On each side of a sand rover, two sloping arms reach from a central frame to the steering units. One arm design must fit all four corners, turned over where needed. Stations run along the arm's centreline, from the point square to the frame's pivot; heights are from the centreline.

- Frame end: a channel 40.2 mm wide inside, from station -18 to 163. Its M5 bolts cross at stations -8 and 92, 12 mm up, and at 134 on the centreline.
- Each bolt carries a 10 mm sleeve, put in from the outboard side, which reaches to the far side of the arm's inside.
- Outer end: a fork with two 8 mm ground shoulder screws at station 304, 11 mm up and down. They set the steering axis upright.
- Load at station 134: 31 N m vertically, 42 across and 30 of twist; or 79 vertically alone.
- 8 a year.

Bending in two planes plus twist calls for a closed section, so I saw the arm from 40 x 40 x 1.6 mm square tube. It fills the channel with 0.2 mm to spare. At station 134, less the bolt's holes, the bending gives about 27 MPa in either case, far below the yield of 6061-T6.

Bolts would crush a 1.6 mm wall. Each therefore has a 10.1 mm hole in the outboard wall, through which its sleeve enters, and 5.5 mm in the other wall, where the sleeve stops.

The two holes at the outer end are reamed to 8 mm, since play there would tilt the steering axis. The bolt pattern is repeated above and below the centreline, so the arm can be turned over for the other corners; some holes then stay empty. Three 20 mm holes at 40 mm pitch pierce the outboard wall only.

The model, in OpenSCAD:

```openscad
// Arm.

$fn = 96;

CLEAR_5 = 5.5;
ARM_W = 40;
ARM_WALL = 1.6;
ARM_START = -18;
ARM_END = 314;
ARM_N = 65;
ARM_HOLE_D = 20;
ARM_HOLES = [for (k = [0:2]) 198 + 40 * k];
ARM_BOLTS = [[-8, 77], [92, 77]];
MOUTH_BOLT = [134, ARM_N];
CLEVIS_BOLTS = [[304, ARM_N - 11], [304, ARM_N + 11]];
SHOULDER_D = 8;
SPACER_D = 10;
SLEEVED_BOLTS = concat([MOUTH_BOLT], ARM_BOLTS);
SLEEVE_HOLE = SPACER_D + 0.1;

// Circles at the bolts, on both sides of the arm's centre line
module bolt_circles(bolts, d) {
    for (b = bolts, way = [-1, 1])
        translate([b[0], way * (b[1] - ARM_N)])
            circle(d = d);
}

module tube() {
    translate([ARM_START, 0, 0])
        rotate([90, 0, 90])
            linear_extrude(ARM_END - ARM_START)
                difference() {
                    square(ARM_W, center = true);
                    square(ARM_W - 2 * ARM_WALL, center = true);
                }
}

module arm() {
    difference() {
        tube();

        // Large holes and sleeve holes, through the -y wall only
        rotate([90, 0, 0])
            linear_extrude(ARM_W) {
                for (s = ARM_HOLES)
                    translate([s, 0])
                        circle(d = ARM_HOLE_D);
                bolt_circles(SLEEVED_BOLTS, SLEEVE_HOLE);
            }

        // Screw and shoulder holes, through both walls
        rotate([90, 0, 0])
            linear_extrude(2 * ARM_W, center = true) {
                bolt_circles(SLEEVED_BOLTS, CLEAR_5);
                bolt_circles(CLEVIS_BOLTS, SHOULDER_D);
            }
    }
}

arm();
```
